This plate tops a delivery robot's frame and carries its head. Coordinates in mm from the centre, y to the rear.

- Posts below, M5: (±173,0), (±60,150)
- Beam below, M4: (±100,−15), (±145,−15)
- Ribs above, M4: x ±68; y −150, −35, 120
- Screen legs: tenons 10 × 3 at (±50,−109); cleats, M4, (±97,73.5)
- Door track below, M3: radius 193.5, every 38° from 41° to −149°, counted from the front toward +x
- Door drive above, M4: (−170.6,−60.7), (−98.6,−100.7). Its 40 mm pinion enters at (−138.5,−89.8), then runs at (−141.4,−101.4) on a 16 mm hub
- Pinion guard below, M3: (−159.2,−68), (−119.6,−123.2)
- M8 sensors: (163.4,−118.7), (−62.4,192.1)
- Speakers, M4: (±32.5,165), (±77.5,165)
- Computer, M4: (±56,−47), (±56,23)
- Grommet holes: 40 at (0,155), 10 at (−94,152)

The door sweeps past at radius 215.7. A hand may lean on the screen. 200 yearly.

Nearly everything here is a hole in one plane, so the part is a flat laser-cut disc of 5052 aluminium, tapped afterwards, with no bends.

The radius is 212 mm, which leaves 3.7 mm to the passing door. Thickness is 4 mm. That gives M4 threads 4 / 0.7 = 5.7 turns and M3 threads 8, so speakers, computer, track and drive screw straight in without nuts. The ribs and the beam take a hand's load on the front overhang, so the plate needn't be thicker for it.

Screws into the posts, beam, ribs and cleats pass through clearance holes, 5.5 mm for M5 and 4.5 mm for M4. The leg's tenons drop into 3.5 mm slots.

The pinion gets a 43 mm hole centred where it enters. In its running place the hub is 12 mm off that centre and still clears the rim by 1.5 mm, so the drive can be lifted out whole.

The model, in build123d:

```python
"""Top plate."""

import math
from build123d import *

GLASS_Y = -12
SPEAKER_X = 55
PLATE_T = 4
SHEET_T = 3
TRUNK_Y = 155
TRUNK_HOLE = 40
LAMP_HOLE = 10
POST_W = 20
SIDE_POST_X, REAR_POST_X, REAR_POST_Y = 173, 60, 150
CLEAT_HOLE = 12
BEAM_T = 10
BEAM_SCREW_X = (100, 145)
RIB_X = 80
TOP_RIB_X = 68
RIB_SCREW_Y = (-150, -35, 120)
SHELF_R = 212
LEG_Y = (-109, 87)
LEG_SCREW_X = 97
TENON_X = 50
TENON_W = 10
DOOR_TRAVEL = 108
TRACK_SCREW_R = 193.5
TRACK_SCREW_PITCH = 38
MODULE = 2
RING_TEETH = 192
PINION_TEETH = 18
SHROUD_AT = (-5, 3.5)
SHROUD_SCREW = 34
PINION_R, PINION_ANGLE = MODULE * (RING_TEETH - PINION_TEETH) / 2, 29 * 360 / RING_TEETH
SENSOR_R = 202
SENSOR_ANGLES = (-54, 162)
PIVOT_OFFSET = 50
EXIT_IN, EXIT_BACK, EXIT_D = 3.6, 9.5, 43  # unscrewed and moved so far, the drive lifts out with its pinion
SWING_STOP = (-72, -40)
CABLE_HOLE = (94, 152)
HEAD_COMPUTER_SCREWS = (56, 35)
SPEAKER_Y = 165
SPEAKER_SCREW = 22.5
CLEAR = {3: 3.4, 4: 4.5, 5: 5.5, 6: 6.6, 8: 8.5, 10: 10.5}  # clearance holes
SIDES = (-1, 1)


def sin(angle):
    return math.sin(math.radians(angle))


def cos(angle):
    return math.cos(math.radians(angle))


def polar(radius, azimuth):
    return radius * sin(azimuth), -radius * cos(azimuth)


def corners(x, y):
    return [(i * x, j * y) for j in SIDES for i in SIDES]


def plate(outline, thickness, holes=(), tapped=None):
    """A flat piece with cut holes, given as (diameter, places), and tapped ones, given by size."""
    with BuildPart() as flat:
        with BuildSketch():
            add(outline)
            for d, places in (*holes, *(tapped or {}).items()):
                with Locations(*places):
                    Circle(d / 2, mode=Mode.SUBTRACT)
        extrude(amount=thickness)
    return flat.part


def around(x, y, places):
    return [(x + a, y + b) for a, b in places]


def mirrored(places):
    return [(-x, y) for x, y in places]


def pair(x):
    return [(-x, 0), (x, 0)]


def plan(frames, places):
    """Where places of these frames lie, seen from above."""
    return [tuple((frame * Pos(place)).position)[:2] for frame in frames for place in places]


SIDE_POSTS, REAR_POSTS = pair(SIDE_POST_X), around(0, REAR_POST_Y, pair(REAR_POST_X))
POST_SCREWS = SIDE_POSTS + REAR_POSTS
BEAM_Y = -(POST_W + BEAM_T) / 2
BEAM_SCREWS = [(side * x, BEAM_Y) for side in SIDES for x in BEAM_SCREW_X]
RIB_SCREWS, TOP_RIB_SCREWS = ([(side * x, y) for side in SIDES for y in RIB_SCREW_Y] for x in (RIB_X, TOP_RIB_X))
TRUNK = [(0, TRUNK_Y)]
SPEAKER_SCREWS = [(i * SPEAKER_X + j * SPEAKER_SCREW, SPEAKER_Y) for i, j in corners(1, 1)]
LEG_CLEAT_SCREWS = around(0, LEG_Y[1] - SHEET_T / 2 - CLEAT_HOLE, pair(LEG_SCREW_X))
TRACK_THREADS = [polar(TRACK_SCREW_R, DOOR_TRAVEL / 2 + (k - 2.5) * TRACK_SCREW_PITCH) for k in range(6)]
MOTOR_PLACE = Location(polar(PINION_R, PINION_ANGLE), (0, 0, PINION_ANGLE - 90))
PIVOT = Pos((MOTOR_PLACE * Pos(0, PIVOT_OFFSET)).position)
EXIT = around(0, EXIT_BACK, [polar(PINION_R - EXIT_IN, PINION_ANGLE)])
SWING_SCREWS = plan([PIVOT], [(0, 0), SWING_STOP])
SHROUD_HOLES = around(*SHROUD_AT, [(0, side * SHROUD_SCREW) for side in SIDES])
DRIVE_HOLES = [(CLEAR[8], [polar(SENSOR_R, a) for a in SENSOR_ANGLES]), (LAMP_HOLE, [CABLE_HOLE]), (EXIT_D, EXIT)]
HEAD_SCREWS = SPEAKER_SCREWS + around(0, GLASS_Y, corners(*HEAD_COMPUTER_SCREWS))
TOP_THREADS = {3: mirrored(TRACK_THREADS + plan([MOTOR_PLACE], SHROUD_HOLES)), 4: HEAD_SCREWS + mirrored(SWING_SCREWS)}


def mortises(y, width):
    """Two slots for the tenons of an upright sheet."""
    with BuildSketch() as slots:
        with Locations(*around(0, y, pair(TENON_X))):
            SlotCenterToCenter(TENON_W, width)
    return slots.sketch


with BuildSketch() as outline:
    Circle(SHELF_R)
    add(mortises(LEG_Y[0], SHEET_T + 0.5), mode=Mode.SUBTRACT)
holes = [(TRUNK_HOLE, TRUNK), (CLEAR[5], POST_SCREWS), (CLEAR[4], BEAM_SCREWS + TOP_RIB_SCREWS + LEG_CLEAT_SCREWS), *((d, mirrored(places)) for d, places in DRIVE_HOLES)]

result = plate(outline.sketch, PLATE_T, holes, TOP_THREADS)
```
